The first link of a wafer robot's arm is an open tub with a belt drive inside. It needs a lid, so that the belt's dust stays out of air of ISO class 1. Datum: shoulder axis, x along the link, z = 0 on the tub's rim.

- The rim is flat and at least 10 wide. Its outline is a circle of radius 54 at x 0 and one of radius 45 at x 200, joined by tangents.
- At x 200 the elbow's flange, 50 across, turns and passes up through the lid.
- The next link swings over the lid, with its underside at z 5.
- The lid must come off for work on the belt, once the next link is removed.
- It carries no load, and is wiped with alcohol and water.
- We build 40 robots a year, each with one.

With 5 between the rim and the next link, the lid has to be thin and flat on top, screws included. I chose 3 mm 5052 sheet, laser-cut to the tub's outline and anodised, which leaves 2 under the moving link.

Four countersunk M3 screws hold it. An M3 cap head is 3 high, so on this sheet it would reach 6 and be struck. The countersink takes 1.7 of the thickness and leaves 1.3 under the head. The screws stand 5 in from the edge, in the middle of the rim, at x 55 and 145.

The hole for the elbow's flange is 51.5. That is a gap of 0.75 all round, enough to turn freely and still a narrow way for dust.

The sheet needs no folds: the tub is stiff and the lid carries nothing. The holes are drilled and countersunk in a jig after cutting.

The model, in FreeCAD:

```python
"""Upper arm lid. Here z counts from the tub's underside, so the rim, which is the brief's z = 0, lies at z = 51."""

import math

import FreeCAD as App
import Part
from FreeCAD import Vector

Z = Vector(0, 0, 1)
SIDES = (-1, 1)
CLEARANCE_D = {3: 3.4}
COUNTERSINK = 2.24

LINK = 200
LINK_H = 51
LINK_LID_T = 3
SHOULDER_R = 54
ELBOW_R = 45
JOINT_FLANGE_D = 50
LID_SCREW_D = 3
LID_SCREW_X = (55, 145)


def lid_screws(near_r, far_r, length=LINK):
    """The middles of the screws' heads, on the lid's top face."""
    return [Vector(x, s * (near_r + (far_r - near_r) * x / length - 5), LINK_H + LINK_LID_T) for x in LID_SCREW_X for s in SIDES]


def hole(d, start, way, depth):
    return Part.makeCylinder(d / 2, depth, start, way)


def clear(d, at, grip):
    """Countersunk clearance holes through what the screws clamp."""
    r = COUNTERSINK * d / 2
    cutters = []
    for p in at:
        cutters.append(hole(CLEARANCE_D[d], p, -Z, grip))
        cutters.append(Part.makeCone(r, 0, r, p, -Z))
    return cutters


def hull(near_r, far_r, length, z):
    """A face round two circles, at x = 0 and x = length."""
    s = (near_r - far_r) / length
    c = math.sqrt(1 - s * s)
    near_top = Vector(near_r * s, near_r * c, z)
    near_bottom = Vector(near_r * s, -near_r * c, z)
    far_bottom = Vector(length + far_r * s, -far_r * c, z)
    far_top = Vector(length + far_r * s, far_r * c, z)
    edges = [
        Part.Arc(near_top, Vector(-near_r, 0, z), near_bottom).toShape(),
        Part.LineSegment(near_bottom, far_bottom).toShape(),
        Part.Arc(far_bottom, Vector(length + far_r, 0, z), far_top).toShape(),
        Part.LineSegment(far_top, near_top).toShape(),
    ]
    return Part.Face(Part.Wire(edges))


near_r = SHOULDER_R
far_r = ELBOW_R
length = LINK
shaft_d = JOINT_FLANGE_D

lid = hull(near_r, far_r, length, LINK_H).extrude(Z * LINK_LID_T)
lid = lid.cut(hole(shaft_d + 1.5, Vector(length, 0, LINK_H), Z, LINK_LID_T))
for cutter in clear(LID_SCREW_D, lid_screws(near_r, far_r, length), LINK_LID_T):
    lid = lid.cut(cutter)

result = lid.removeSplitter()
Part.show(result)
```
